Two steering arms on a small robot car are coupled by a link with a ball joint at each end. This part joins the two ball sockets.

- The ball centres stand 89.7 mm apart with the wheels straight.
- Each socket is nylon. Its shank ends 24 mm from the ball's centre and has a hole for a 3 mm thread, 11 mm deep.
- The length must be adjustable by about 1 mm either way when the wheels are aligned, and must then keep its setting while the car shakes.
- If one wheel jams and the servo stalls, the link pushes or pulls with 160 N.
- Indoor air, some handling. 2,000 a year.

A straight link under push and pull needs only a plain rod. It is 3 mm stainless 304 wire, cut to 58 mm, chamfered 0.3 mm and threaded M3 for 10 mm at each end. Stainless needs no plating.

The shanks' ends lie 89.7 − 48 = 41.7 mm apart, so the rod enters each socket by about 8 mm. For shortening, that leaves nearly 3 mm of hole and almost 2 mm of thread at each end; lengthened by 1 mm, the link still has 7 mm engaged.

Both threads are right-hand. If the rod turns by itself, it leaves one socket as fast as it enters the other, and the length stays. Alignment is set by taking a socket off its ball and giving it half turns of 0.25 mm.

Buckling is no danger: even at the thread's 2.4 mm core, π² × 193,000 × 1.63 / 89.7² ≈ 390 N, against 160 N.

CAD program (build123d, mm):

```python
"""Long rod."""

from math import cos, radians, sin
from build123d import *

SIDES = (-1, 1)  # left, right
TYRE_D = 65
AXLE_Z = TYRE_D / 2
KINGPIN_Y = 53
ARM_L = 29.5
ARM_ANGLE = 16
BALL_HALF = 4
SOCKET_L = 24
ROD_D = 3
ROD_IN = 8
ARM_EYES = [Vector(-ARM_L * cos(radians(ARM_ANGLE)), s * (KINGPIN_Y - ARM_L * sin(radians(ARM_ANGLE))), AXLE_Z) for s in SIDES]
TIE_BALLS = [eye - Vector(0, 0, BALL_HALF) for eye in ARM_EYES]
LONG_ROD_L = round((TIE_BALLS[1] - TIE_BALLS[0]).length - 2 * (SOCKET_L - ROD_IN))
length = LONG_ROD_L

with BuildPart() as rod:
    Cylinder(ROD_D / 2, length)
    chamfer(rod.edges().filter_by(GeomType.CIRCLE), 0.3)

result = rod.part
```
